Under a robot's deck sits a watertight steel well with sockets for the user's cables. It needs something to fix it to the tray below without a hole in its floor. Datum: midway between two M4 studs on the tray.

- Studs: 62 to each side; their nuts are 8 across.
- Well: 1.5 mm steel sheet, flat floor, 103 wide outside, reaching from 62 behind to 56 ahead. It is coated after joining.
- Left of the datum, another unit's foot begins at 72.
- A drain pipe comes down from 36 behind.
- Pulling a plug brings 40 N forward, 33 above the tray.
- Spilled drinks stay inside the well.
- Yearly need: 200.

A flat strip under the well, spot-welded to its floor, keeps every screw outside the watertight part. It is DC01 like most sheet for welding and coating, 1.5 mm thick to match the well's floor, and laser-cut.

The strip is 138 mm long. It reaches past the well on both sides to the studs, and its left end at 69 mm stays 3 mm short of the neighbouring unit. Two 4.5 mm holes take the studs. The nuts stand about 6 mm clear of the well's walls, enough for a thin socket.

The depth of 50 mm comes from the plugs. 40 N at 33 mm makes 1.3 N·m, and with 25 mm from the studs' line to the front edge that edge presses on the tray with only 53 N. The rear edge stays 11 mm clear of the drain pipe.

CAD program (build123d, mm):

```python
"""Well foot."""

from build123d import *

SIDES = (1, -1)  # right, left
CLEAR = {3: 3.4, 4: 4.5, 5: 5.5, 6: 6.6, 8: 9}  # clearance holes, ISO 273 medium
SHEET_T = 1.5
WELL_Y = -129
WELL_FOOT = (138, 50)
WELL_SCREWS = [(s * 62, WELL_Y) for s in SIDES]

with BuildPart() as foot:
    with BuildSketch():
        RectangleRounded(*WELL_FOOT, 5)
        with Locations(*[(x, 0) for x, _ in WELL_SCREWS]):
            Circle(CLEAR[4] / 2, mode=Mode.SUBTRACT)
    extrude(amount=SHEET_T)

result = foot.part
```
